- Guards a motor's cooling fan, lets air in from behind and turns it forward along the frame's fins.
- Datum: shaft axis and the frame's rear face. Lengths run backwards.
- Carrier: three ears on the end shield, 212.6 mm across, each with a radial M5 thread at 13. One is at the top, the others 120 degrees either side.
- Between the ears the shield has a rim of 96 mm radius. Air leaves forward, outside it.
- Fan: 82 mm radius, blades from 32 to 58, radial, turning either way at 2870 rpm. The shaft ends at 61.
- Airflow: 0.026 m³/s.
- No opening may admit a 12 mm finger probe.
- The motor may reach no further back than 112.
- Used in wet, dusty sheds; it comes off for cleaning.
- Yearly need: 20,000.

A round shell made 20,000 times a year suits deep drawing, here in 1 mm DC01 steel. The blank is about √(215² + 4 x 215 x 75) = 333 mm, 1.55 times the shell's diameter, which mild steel takes in one draw. It is painted all over against rust.

The inside is 213 mm, 0.4 more than the ears, so paint doesn't stop it going on. With the shield's rim this leaves a 10.5 mm air outlet, too narrow for the probe. The front edge reaches 1 mm over the frame, so the air leaves along the fins. Towards the rear the wall tapers and turns in with a 16 mm radius, which guides air from the blade tips forward.

The grille has 136 square holes of 8 mm, with 2.5 mm webs. Together they open 8,700 mm², so air enters at 0.026 / 0.0087 = 3 m/s. The middle, behind the fan's hub, stays closed. Cut edges are broken by 0.2 mm, at the rim on both sides and at the grille on the outside, where piercing from within leaves the burr.

The model, in build123d:

```python
"""Fan cowl, built along z with y up. z runs backwards from the motor's flange face, so the frame's rear face lies at z = 238."""

from build123d import *

LUG_ANGLES = (90, 210, 330)
COWL_R, COWL_T, COWL_END_R, COWL_ROUND = 107.5, 1, 100, 16
COWL_FRONT, COWL_CREASE, COWL_REAR, COWL_SCREW_Z = 237, 265, 312, 251
GRILLE_R, GRILLE_HOLE, GRILLE_PITCH = 72, 8, 10.5
COWL_BREAK = 0.2  # brushed off the rim's cut edges and the grille's outer ones
COWL_SCREWS = [Rot(Z=a) * Location((COWL_R, 0, COWL_SCREW_Z), (0, 90, 0)) for a in LUG_ANGLES]
GRILLE = [p.position for p in GridLocations(GRILLE_PITCH, GRILLE_PITCH, 15, 15) if 20 < p.position.length < GRILLE_R]


def outline(*corners):
    """A face through corners (u, v), or (u, v, radius) where they are rounded."""
    with BuildSketch() as shape:
        with BuildLine():
            Polyline(*[c[:2] for c in corners], close=True)
        make_face()
        for u, v, radius in (c for c in corners if len(c) == 3):
            fillet(shape.vertices().sort_by_distance((u, v, 0))[0], radius)
    return shape.sketch


def revolved(*corners):
    """A body of revolution about z through corners (r, z)."""
    with BuildPart() as body:
        with BuildSketch(Plane.XZ):
            add(outline(*corners))
        revolve(axis=Axis.Z)
    return body.part


def cowl_form(inset, mouth=COWL_FRONT):
    """All that lies within the cowl's outside (inset 0) or its inside (inset COWL_T)."""
    return revolved((0, mouth), (COWL_R - inset, mouth), (COWL_R - inset, COWL_CREASE),
                    (COWL_END_R - inset, COWL_REAR - inset, COWL_ROUND - inset), (0, COWL_REAR - inset))


with BuildPart() as cowl:
    add(cowl_form(0))
    add(cowl_form(COWL_T), mode=Mode.SUBTRACT)
    chamfer(cowl.edges().group_by(Axis.Z)[0], COWL_BREAK)
    with BuildSketch(Plane.XY.offset(COWL_REAR)), Locations(*GRILLE):
        Rectangle(GRILLE_HOLE, GRILLE_HOLE)
    extrude(amount=-COWL_T, mode=Mode.SUBTRACT)
    chamfer(cowl.edges().filter_by(GeomType.LINE).group_by(Axis.Z)[-1], COWL_BREAK)
    with Locations(*COWL_SCREWS):
        Hole(2.75, 3)

result = cowl.part
```
